A robot speaks through a group of small holes in its chest cover. The cover is curved and leans back, while the loudspeaker stands upright behind it. This part joins the two.

Measure from the loudspeaker's flange plane, forward along its axis:
- The cover's inner face is about 24 mm ahead on the axis, about 15 mm ahead 30 mm higher up, and about 29 mm ahead 30 mm lower down. It also curves back slightly to both sides.
- The sound holes lie within 20 mm of the axis.
- The loudspeaker has a 57 mm square flange, 3.2 mm holes on a 47 mm square, and a 48 mm open cone. It weighs 95 g.
- Sound should go out through the holes, not into the hollow torso.
- The cover's outside must show no fixings but the four screws that hold the cover itself.
- A dealer can change the loudspeaker with a screwdriver.

One per robot, 150 a year.

One end is flat and the other follows a surface that curves both ways. At 150 a year that shape is easiest to print: PA12 powder needs neither tool nor supports, and the curved end takes no extra work.

The part is a short duct, 59 mm square outside with 6 mm corners and a 50 mm round bore. The bore clears the 48 mm cone, and the closed wall leads the sound to the holes in the cover. The square outside frames the loudspeaker's flange with 1 mm all round.

The front end copies the cover's inner face less 0.1 mm for adhesive. Bonding it there adds no screws to the outside of the cover.

Four 2.3 mm holes on the 47 mm square, 9 mm deep, take 2.9 mm tapping screws, so the loudspeaker comes off from behind. Even at the upper corners, where the duct is shortest, the holes end several millimetres short of the cover.

The part in CadQuery (millimetres):

```python
"""Speaker mount. A duct bonded behind the speaker holes

Drawn in its place in the robot: y points forward, and z up from the floor. The loudspeaker's flange plane
is y = 132, and its axis runs along y at x = 0, z = 1025."""

import math
import cadquery as cq

BOND = 0.1
TORSO = [  # height, half width, depth of the back, depth of the front
    (664, 95, 96, 96), (684, 107, 106, 106), (760, 153, 132, 132), (860, 199, 152, 152), (960, 219, 161, 160),
    (1030, 218, 158, 153), (1075, 208, 146, 135), (1115, 184, 129, 106), (1140, 157, 108, 76), (1150, 143, 97, 61)]
SEAL_SET = 2
SPEAKER_Z = 1025
SPEAKER_Y = 132
SPEAKER = 57
SPEAKER_PITCH = 47
BACK, FRONT = -1, 1


def oval(rows, side, wall, count):
    """A loft through level ellipses on the smooth line through rows."""
    line = cq.Edge.makeSpline([cq.Vector(row[1], row[2 if side == BACK else 3], row[0]) for row in rows])
    rings = []
    for k in range(count + 1):
        at, way = line.positionAt(k / count), line.tangentAt(k / count)
        slopes = way.x / way.z, way.y / way.z
        rise = wall * sum(slopes) / math.hypot(2, sum(slopes))
        wide, deep = (size - wall * math.hypot(1, s) + s * rise for size, s in zip((at.x, at.y), slopes))
        rings.append(cq.Wire.makeEllipse(
            wide, deep, cq.Vector(0, 0, at.z + rise), cq.Vector(0, 0, 1), cq.Vector(1, 0, 0)))
    return cq.Workplane(obj=cq.Solid.makeLoft(rings))


def chest_body(side, wall=0.0):
    """The torso's outer shape, which a negative wall grows; the cover's inner face stands SEAL_SET outside it."""
    return oval(TORSO, side, wall, 26)


flange = cq.Workplane("XZ", origin=(0, SPEAKER_Y, SPEAKER_Z))

mount = flange.rect(SPEAKER + 2, SPEAKER + 2).extrude(-60).edges("|Y").fillet(6)
mount = mount.cut(flange.circle(25).extrude(-60))
mount = mount.intersect(chest_body(FRONT, BOND - SEAL_SET))
mount = mount.cut(
    flange.rect(SPEAKER_PITCH, SPEAKER_PITCH, forConstruction=True).vertices().circle(2.3 / 2).extrude(-9))

result = mount
```
